Carries cutter and rotor of a spindle at 24,000 rpm, 0.6 N m. Positions run rearward from the front housing's face.

- **Collet:** ER11, 11 mm gauge diameter at -34.7, its face at -41; shanks to 7 mm. Nut M14 x 0.75, rear end at -25.
- **Front bearings:** two, 17 mm bore, at 5 to 25, fitted over the nose. A 3 mm ring and an M17 x 1 locknut at -4 to 2 clamp them.
- **Rotor core:** 16 mm bore, at 50 to 110, shrunk on from the rear.
- **Rear bearing:** 10 mm bore, at 157 to 165, held by an M6 left-hand bolt.
- **Running clearance in:** 16.1 mm at -6.5 to -4.5; 20.4 at 26.5 to 29; 14.4 at 153 to 156.
- **Forces at the collet's face:** 150 N sideways, 200 N inward, 50 N outward.
- A 14 mm spanner holds it during cutter changes.
- 3,000 a year.

Diameters follow from assembly: the front bearings pass the nose, and the rotor passes the tail. So the shaft steps up to a 20 mm collar between them, and each side of the collar is a stop.

The nose is 15.7 mm, just under the root of the M17 thread, with 14 mm flats between collet nut and cover. Behind the 8° taper a 7.2 mm bore, ending 28 mm from the mouth, takes long shanks. At the nose thread's undercut the wall is still 2.4 mm.

With 150 N sideways, bending is 150 x 56 mm = 8.4 N m at the middle of the front pair. Over the 16.5 mm relief that gives 19 MPa, low for 42CrMo4.

It is turned from toughened bar. Nose and front journal are induction hardened, as collets wear the taper. Taper, journals and shoulders are ground in one holding for run-out, hence the reliefs at the shoulders. The rotor's seat is 16.03 mm, for a 0.03 mm shrink fit. The tail ends 0.5 mm inside the rear bearing, so that the bolt clamps the ring.

CAD program (OpenSCAD, mm):

```openscad
/* Shaft. */

$fn = 96;
eps = 0.01;

CASE_D = 80;
FRONT_BORE = 17;  // 7003C
FRONT_W = 10;
REAR_BORE = 10;  // 7000C
REAR_W = 8;
FRONT_JOURNAL = FRONT_BORE + 0.005;
REAR_JOURNAL = REAR_BORE + 0.005;
RELIEF_W = 1.6;  // run-out for the grinding wheel at a shoulder
RELIEF_DEPTH = 0.25;
NUT_AT = -41;
PAIR_AT = 5;
SHOULDER_AT = PAIR_AT + 2 * FRONT_W;
CORE_AT = 50;
CORE_L = 60;
REAR_AT = 157;
ER_D = 11;
ER_TAPER = 8;
GAUGE_AT = 6.3;
NOSE_THREAD = 14;
NOSE_THREAD_L = 10.5;
NOSE_D = 15.7;  // under the root of the locknut's thread
NOSE_AT = NUT_AT + GAUGE_AT;
FLATS_AF = 14;
FLATS_AT = -16.5;
FLATS_L = 8;
SOCKET_D = 7.2;  // room for the cutter's shank
SOCKET_L = 28;
TAPER_L = (ER_D - SOCKET_D) / 2 / tan(ER_TAPER);
LOCKNUT_AT = -4;
COLLAR_D = 20;
ROTOR_BORE = 16;
ROTOR_GRIP = 0.03;
TAIL_D = 14;
TAIL_END = REAR_AT + REAR_W - 0.5;  // short of the bearing's face, so that the bolt clamps the ring
UNDERCUT_W = 2;
JOURNAL_AT = 2.6;
// where the two threads end
NOSE_END = NOSE_AT + NOSE_THREAD_L;
LOCK_END = JOURNAL_AT - RELIEF_W;
// diameter, from and to, behind each thread
UNDERCUTS = [
    [12.8, NOSE_END, NOSE_END + UNDERCUT_W],
    [15.6, LOCK_END, JOURNAL_AT]
];
RELIEFS = [
    [FRONT_BORE - 2 * RELIEF_DEPTH, SHOULDER_AT - RELIEF_W, SHOULDER_AT],
    [ROTOR_BORE - 2 * RELIEF_DEPTH, CORE_AT, CORE_AT + RELIEF_W],
    [REAR_BORE - 2 * RELIEF_DEPTH, REAR_AT, REAR_AT + RELIEF_W]
];
LEAD_IN = [[FRONT_BORE - 0.4, JOURNAL_AT], [FRONT_JOURNAL, JOURNAL_AT + 0.6]];  // for the bearings
// diameter, z and, where there is one, chamfer
SHAFT_FRONT = [
    [NOSE_THREAD, NOSE_AT, 0.6],
    [NOSE_THREAD, NOSE_END + UNDERCUT_W],
    [NOSE_D, NOSE_END + UNDERCUT_W, 0.3],
    [NOSE_D, LOCKNUT_AT],
    [FRONT_BORE, LOCKNUT_AT + 0.5],
    [FRONT_BORE, LOCK_END],
    each LEAD_IN,
    [FRONT_JOURNAL, SHOULDER_AT],
    [COLLAR_D, SHOULDER_AT, 0.2]
];
SHAFT_REAR = [
    [COLLAR_D, CORE_AT, 0.2],
    [ROTOR_BORE + ROTOR_GRIP, CORE_AT],
    [ROTOR_BORE + ROTOR_GRIP, CORE_AT + CORE_L],
    [TAIL_D, CORE_AT + CORE_L + 3],
    [TAIL_D, REAR_AT, 0.2],
    [REAR_JOURNAL, REAR_AT],
    [REAR_JOURNAL, TAIL_END, 0.4]
];
BOLT_THREAD = 6;
BOLT_PITCH = 1;
BOLT_TAP_L = 12;

socket = [
    [ER_D, NOSE_AT],
    [SOCKET_D, NOSE_AT + TAPER_L],
    [SOCKET_D, NOSE_AT + SOCKET_L],
    [0, NOSE_AT + SOCKET_L],
    [0, TAIL_END]
];

function reversed(list) = [for (k = [len(list) - 1:-1:0]) list[k]];

// A closed outline as [radius, z] points, with its chamfers cut.
function chamfered(outline) =
    let (n = len(outline), corners = [for (p = outline) [p[0] / 2, p[1]]])
    [for (k = [0:n - 1])
        each len(outline[k]) == 2
            ? [corners[k]]
            : [for (other = [corners[(k + n - 1) % n], corners[(k + 1) % n]])
                corners[k] + (other - corners[k]) * outline[k][2] / norm(other - corners[k])]];

// Half section of a turned piece.
module section(outside, bore) {
    polygon(chamfered(concat(bore, reversed(outside))));
}

// Half section of a plain ring.
module tube(outside, inside, start, end) {
    section([[outside, start], [outside, end]], [[inside, start], [inside, end]]);
}

// What the cutter takes away to leave flats, from z = 0 up.
module spanner_flats(across, length, count) {
    for (k = [0:count - 1])
        rotate([0, 0, k * 360 / count])
            translate([across / 2, -across / 2, 0])
                cube([across, across, length]);
}

// Countersunk hole, down from z = 0.
module countersunk_hole(radius, sink_radius, depth, angle) {
    slope = tan(angle / 2);
    sink = sink_radius / slope;
    translate([0, 0, -depth])
        cylinder(r = radius, h = depth + eps);
    translate([0, 0, -sink])
        cylinder(r1 = 0, r2 = sink_radius + eps * slope, h = sink + eps);
}

module shaft() {
    difference() {
        rotate_extrude()
            difference() {
                section(concat(SHAFT_FRONT, SHAFT_REAR), socket);
                for (cut = concat(UNDERCUTS, RELIEFS))
                    tube(CASE_D, cut[0], cut[1], cut[2]);
            }
        translate([0, 0, FLATS_AT])
            spanner_flats(FLATS_AF, FLATS_L, 2);
        translate([0, 0, TAIL_END])
            countersunk_hole(BOLT_THREAD / 2, BOLT_THREAD / 2 + 0.5, BOLT_TAP_L + 3 * BOLT_PITCH, 60);
    }
}

shaft();
```
